This part carries the switchgear and braking resistors behind the batteries of a tracked machine. Two controllers, about 7 kg with their upright centre plate, also stand on it.

x is measured from the centre line, y forward from the sprocket axis. It lies on two level cross tubes, at y 144 to 184 and 350 to 390. Side plates limit it to x ±127 up to y 144; the battery tray begins at y 589. At the shelf's level an M10 bolt stands in from each side plate at y 46, with its head at x ±109; the socket that tightens it needs room to about y 58. The controllers stand at y 17 to 307, and the centre plate runs from y -28 to 335.

M5 screws on top, x / y:
- 2 and 98 / 505
- -75 and -25 / 505
- 14 and 86 / 455
- -88 and -12 / 450
- -71 and -9 / 402
- 17 and 63 / 402

Two resistors, 215 × 60 × 30 mm, hang underneath, with M5 screws at x ±99, y 225 and 300. The switchgear weighs 0.6 kg. Wet, with vibration. One per machine, 60 a year.

Everything bolts to one level, so a flat plate will do. I cut it by laser from 3 mm S235, holes included, and weld it to the two cross tubes. A folded edge isn't needed: the 145 mm that stands out past the front tube carries only 0.6 kg, a few MPa.

The width is 220 mm. That covers the resistors' 215 mm feet and stays 17 mm inside the side plates. Lengthwise it runs from y 60, just clear of the socket for the side plates' bolts, to y 535. It supports the controllers from below, all but their rear 43 mm; their middle, at y 162, lies over the rear tube. It ends 30 mm past the last row of screws, well short of the battery tray.

All sixteen holes are 5.5 mm clearance holes for M5 screws with nuts. Threads in 3 mm sheet would have fewer than four turns, and a stripped one could not be replaced in the field. The resistors hang between the two tubes, so the tubes shield them from stones in front and behind. The corners are rounded to 10 mm for the cables and for hands.

The model, in build123d:

```python
"""Shelf."""

from build123d import *

SIDES = (-1, 1)
THIN = 3
SHELF_W, SHELF_Y, M5_CLEAR = 220, (60, 535), 5.5
SWITCHGEAR = {"Fuse holder": (50, 505), "Charge fuse holder": (50, 455), "Contactor": (-50, 450), "Minus post": (-50, 505), "Precharge resistor": (-40, 402), "Control fuse holder": (40, 402)}
GEAR_SCREW_SPAN = {"Contactor": 76, "Isolator": 76, "Fuse holder": 96, "Minus post": 50, "Precharge resistor": 62, "Control fuse holder": 46, "Charge fuse holder": 72, "Charging socket": 76}
DUMP_Y = (225, 300)
DUMP_SPAN = 198


def gear_screws(gear=SWITCHGEAR):
    return [(x + s * GEAR_SCREW_SPAN[name] / 2, y) for name, (x, y) in gear.items() for s in SIDES]


def dump_screws():
    return [(s * DUMP_SPAN / 2, y) for y in DUMP_Y for s in SIDES]


with BuildPart() as shelf:
    with BuildSketch():
        with Locations((0, sum(SHELF_Y) / 2)):
            RectangleRounded(SHELF_W, SHELF_Y[1] - SHELF_Y[0], 10)
        with Locations(*gear_screws(), *dump_screws()):
            Circle(M5_CLEAR / 2, mode=Mode.SUBTRACT)
    extrude(amount=THIN)

result = shelf.part
```
